- Floor under a bed of ceramic catalyst rings in a rocket engine; the burning gas leaves through it.
- The bed is 60 mm deep, weighs 1 kg and lies on a 1 mm woven screen.
- Gas flow presses bed and floor down with up to 1 bar.
- Ledge in the chamber: 170 mm opening, with a 180 mm bore above it.
- The bed reaches 980 °C in a 14 s burn; the floor gets up to 600 K hotter than the chamber wall.
- Two needed each year.

Hot steel is weak, so thickness decides here. Freely held on its ledge, a solid 10 mm disc sees 1.24 x 0.1 x 85² / 10² = 9 MPa. The holes leave 10 mm of metal in each 27 mm of pitch, which raises that to about 24 MPa. At 5 mm thick it would be 97 MPa, more than 316 can bear near 980 °C.

There are 31 holes of 17 mm in staggered rows. They open nearly a third of the passage, and the screen bridges them so that no catalyst ring falls through.

The disc is 178 mm across and isn't fixed. It grows up to 1.9 mm on the diameter, and the bore leaves 2 mm. Even pushed to one side when cold, it keeps 3 mm on the ledge. It is laser-cut from 316 plate.

CAD program (CadQuery, mm):

```python
"""Hot support."""

import math
import cadquery as cq

HOT_D = 178
SUPPORT_T = 10
SUPPORT_HOLE = 17
SUPPORT_PITCH = 27


def honeycomb(d, hole, pitch, rim):
    """The centres of holes in staggered rows over a disc."""
    n = int(d / pitch)
    points = [((i + j % 2 / 2) * pitch, j * pitch * math.sqrt(3) / 2) for j in range(-n, n + 1) for i in range(-n, n + 1)]
    return [p for p in points if math.hypot(*p) <= (d - hole) / 2 - rim]


d = HOT_D
thickness = SUPPORT_T
hole = SUPPORT_HOLE
pitch = SUPPORT_PITCH
rim = 5

result = (
    cq.Workplane("XY")
    .circle(d / 2)
    .pushPoints(honeycomb(d, hole, pitch, rim))
    .circle(hole / 2)
    .extrude(thickness)
)
```
